The cover closes the head of a diaphragm vacuum pump and leads air to and from its valves.

The datum is the head's axis, on the chamber plate's top.

- The plate is 62 mm square. Four M3 screws at (±25, ±25) clamp the cover to it. Pegs of 2.5 mm stand 3.5 mm high at (7.5, -13) and (7.5, 7).
- A rubber valve sheet, 24 x 34 x 1 mm, is centred on (-1, 0). Its 2 mm beads need about 0.45 mm of squeeze.
- The inlet flap closes upward against the cover round (-5, -9). The outlet flap, over (-5, 9), lifts 2.5 mm. Both are 6 mm wide and hinge at x = 1.
- Two hoses of 6 mm bore leave toward -x, 6 mm above the plate.
- Height: 18 mm at most, and 10 mm beyond x = 8 with screw heads included.
- 10 L/min of air and water vapour, down to 75 kPa below atmosphere, with passages of at least 3.5 mm. The head may reach 70 °C, an estimate.
- 3,000 a year; moulds take parts up to 100 mm.

Sealing here depends on tenths of a millimetre in warm, wet air. PPS-GF40 takes up almost no water and moulds to size, so the cover is injection-moulded in it.

The recess for the valve sheet is 1.55 mm deep, which squeezes the 2 mm beads by 0.45. Inside it a 7 mm ring comes down 0.55 mm to meet the inlet flap.

The outlet flap lifts into a pocket 2.5 mm deep. The air leaves that pocket at x = -1.5, near the hinge, where the open flap stays about 1.8 mm below the roof and can't block the hole.

Both barbs point the same way, so one slide forms both bores. They taper from 4.2 to 3.5 mm to release the slide. With barbs the part is 72 mm long, within the mould limit.

The 6 mm top is cored 2.5 mm deep to even out the walls. The coring stays about 2 mm outside the outlet pocket. Above the pocket it would meet the pocket's roof and leave a hole.

The part in FreeCAD (millimetres):

```python
"""Head cover."""

import math

import FreeCAD as App
import Part
from FreeCAD import Vector

CLEAR_M3 = 3.4
DRAFT = 1
MAIN_BARB, MAIN_BORE = (6.1, 7, 10, 2), 4.2  # hose 10 x 6
HEAD = 62
HEAD_R = 6
HEAD_PITCH = 50
HEAD_SCREWS = [(x * HEAD_PITCH / 2, y * HEAD_PITCH / 2) for x in (-1, 1) for y in (-1, 1)]
PEG_HOLE = 2.7
VALVE_PEGS = [(7.5, -13), (7.5, 7)]
COVER_T = 6
RIM = 2
CORING = 2.5
CORING_R = 0.7
PORT_X, PORT_Y, PORT_D, INLET_SEAT_D = -5, 9, 4, 7  # inlet in front, outlet behind
VALVE_X = -1
VALVE_L = 24
VALVE_W = 34
VALVE_T = 1
VALVE_ROOM = 1.55
FLAP_W = 6
FLAP_R = 1.5
FLAP_ROOT = 6
FLAP_GAP = 0.8
OUTLET_LIFT = 2.5
PASSAGE_X = -1.5
COVER_PORTS = [(PORT_X, -PORT_Y), (PASSAGE_X, PORT_Y)]  # the inlet flap shuts the first from below; air leaves the outlet flap's pocket by the second, near the root, where the open flap can't cover the hole


def rectangle(x0, y0, x1, y1, left=0, right=0, z=0):
    """The outline of a rectangle, with one corner radius on the left and one on the right."""
    points = [
        Vector(x, y, z)
        for x, y in [
            (x0 + left, y0), (x1 - right, y0),
            (x1, y0 + right), (x1, y1 - right),
            (x1 - right, y1), (x0 + left, y1),
            (x0, y1 - left), (x0, y0 + left),
        ]
    ]
    corners = [
        (x1 - right, y0 + right, right, 270),
        (x1 - right, y1 - right, right, 0),
        (x0 + left, y1 - left, left, 90),
        (x0 + left, y0 + left, left, 180),
    ]
    edges = []
    for k, (x, y, r, angle) in enumerate(corners):
        edges.append(Part.makeLine(points[2 * k], points[2 * k + 1]))
        if r:
            edges.append(Part.makeCircle(r, Vector(x, y, z), Vector(0, 0, 1), angle, angle + 90))
    return Part.Wire(edges)


def inset(height):
    """How far the draft moves a wall over a height."""
    return abs(height) * math.tan(math.radians(DRAFT))


def drafted_block(x0, y0, x1, y1, r, z, height):
    """A block that narrows from z on."""
    d = inset(height)
    r_end = max(r - d, 0)
    start = rectangle(x0, y0, x1, y1, r, r, z)
    end = rectangle(x0 + d, y0 + d, x1 - d, y1 - d, r_end, r_end, z + height)
    return Part.makeLoft([start, end], True, True)


def edges_at(shape, z):
    return [e for e in shape.Edges if abs(e.CenterOfMass.z - z) < 0.01]


def turned(points, y):
    """A profile of (radius, distance toward -x) points, revolved about the axis of the duct at y."""
    profile = [Vector(-distance, y + radius, COVER_T) for radius, distance in points]
    face = Part.Face(Part.makePolygon(profile + profile[:1]))
    return face.revolve(Vector(0, y, COVER_T), Vector(1, 0, 0), 360)


def barb_points(barb, z):
    """A barb that stands on z, from its tip down. The backs of the teeth slope at 45 degrees."""
    root, crest, length, teeth = barb
    pitch, back = length / (teeth + 0.5), (crest - root) / 2
    points = [(root / 2, z + length)]
    for k in range(1, teeth + 1):
        points += [(crest / 2, z + length - k * pitch + back), (root / 2, z + length - k * pitch)]
    return points + [(root / 2, z)]


def hose_barb(barb, z, y):
    """A barb with a stub that reaches into the drafted wall."""
    r = barb[0] / 2
    spout = turned([(0, z + barb[2]), *barb_points(barb, z), (0, z)], y)
    stub = turned([(0, z - 1), (r, z - 1), (r, z), (0, z)], y)
    return spout.fuse(stub)


def cored_bore(d, mouth, end, y, draft=0.6):
    """What a tapered core pin leaves."""
    length = mouth - end
    r_end = d / 2 - length * math.tan(math.radians(draft))
    return Part.makeCone(d / 2, r_end, length, Vector(-mouth, y, COVER_T), Vector(1, 0, 0))


def flap_pad():
    """The area over and round the outlet flap's room that is not cored."""
    grow = FLAP_GAP + RIM
    return Part.Face(rectangle(
        PORT_X - FLAP_W / 2 - grow, PORT_Y - FLAP_W / 2 - grow,
        PORT_X + FLAP_ROOT + grow, PORT_Y + FLAP_W / 2 + grow,
        FLAP_R + grow, grow,
    ))


def flap_room():
    """The flap with the gap round it, and the height it needs to open."""
    outline = rectangle(
        PORT_X - FLAP_W / 2 - FLAP_GAP, PORT_Y - FLAP_W / 2 - FLAP_GAP,
        PORT_X + FLAP_ROOT, PORT_Y + FLAP_W / 2 + FLAP_GAP,
        FLAP_R + FLAP_GAP, 0, VALVE_T,
    )
    room = Part.Face(outline).extrude(Vector(0, 0, OUTLET_LIFT))
    return room.makeFillet(CORING_R, edges_at(room, VALVE_T + OUTLET_LIFT))


def valve_outline(grow=0):
    x, y, r = VALVE_L / 2 + grow, VALVE_W / 2 + grow, 3 + grow
    return Part.Face(rectangle(VALVE_X - x, -y, VALVE_X + x, y, r, r))


def head_coring():
    """The room inside the cover's rim, clear of its screw bosses and ribs."""
    side = HEAD / 2 - RIM
    boss = (HEAD_PITCH + 8) / 2
    room = Part.Face(rectangle(-side, -side, side, side))
    solid_areas = [
        Part.Face(rectangle(x - 8, y - 8, x + 8, y + 8, 4, 4))
        for x in (-boss, boss)
        for y in (-boss, boss)
    ]
    # ribs
    solid_areas.append(Part.Face(rectangle(-HEAD / 2, -RIM / 2, HEAD / 2, RIM / 2)))
    solid_areas.append(Part.Face(rectangle(-RIM / 2, -HEAD / 2, RIM / 2, HEAD / 2)))
    return room.cut(solid_areas)


def cover_bores():
    return [cored_bore(MAIN_BORE, HEAD / 2 + MAIN_BARB[2], -x, y, 0.5) for x, y in COVER_PORTS]


def cover_ports():
    return [
        Part.makeCone(PORT_D / 2, PORT_D / 2 - 0.1, COVER_T + 1.9, Vector(x, y, 0))
        for x, y in COVER_PORTS
    ]


cover = drafted_block(-HEAD / 2, -HEAD / 2, HEAD / 2, HEAD / 2, HEAD_R, COVER_T, -COVER_T)

ducts = []
duct_areas = []
for x, y in COVER_PORTS:
    corners = (-HEAD / 2, y - PORT_D, x + PORT_D, y + PORT_D)
    duct_areas.append(Part.Face(rectangle(*corners)))
    duct = drafted_block(*corners, 0, COVER_T, PORT_D)
    long_edges = [e for e in edges_at(duct, COVER_T + PORT_D) if e.Length > 2 * PORT_D]
    ducts.append(duct.makeFillet(2, long_edges))
cover = cover.fuse(ducts)

pockets = []
for area in head_coring().cut(duct_areas + [flap_pad()]).Faces:
    core = area.makeOffset2D(-1)  # rounds the pockets' corners
    mouth = core.makeOffset2D(1).Wires[0]
    floor = core.makeOffset2D(1 - inset(CORING)).Wires[0]
    pocket = Part.makeLoft(
        [mouth.translated(Vector(0, 0, COVER_T)), floor.translated(Vector(0, 0, COVER_T - CORING))],
        True,
        True,
    )
    pockets.append(pocket.makeFillet(CORING_R, edges_at(pocket, COVER_T - CORING)))
cover = cover.cut(pockets)

cover = cover.fuse([hose_barb(MAIN_BARB, HEAD / 2, y) for y in (-PORT_Y, PORT_Y)])

cover = cover.cut(valve_outline(0.5).extrude(Vector(0, 0, VALVE_ROOM)))
inlet_seat = Part.makeCylinder(INLET_SEAT_D / 2, VALVE_ROOM - VALVE_T, Vector(PORT_X, -PORT_Y, VALVE_T))
cover = cover.fuse(inlet_seat)
cover = cover.cut(flap_room())
cover = cover.cut(cover_ports())
cover = cover.cut(cover_bores())

holes = [Part.makeCylinder(CLEAR_M3 / 2, COVER_T + 2, Vector(x, y, -1)) for x, y in HEAD_SCREWS]
holes += [Part.makeCylinder(PEG_HOLE / 2, COVER_T + 2, Vector(x, y, -1)) for x, y in VALVE_PEGS]
cover = cover.cut(holes)

result = cover
Part.show(result)
```
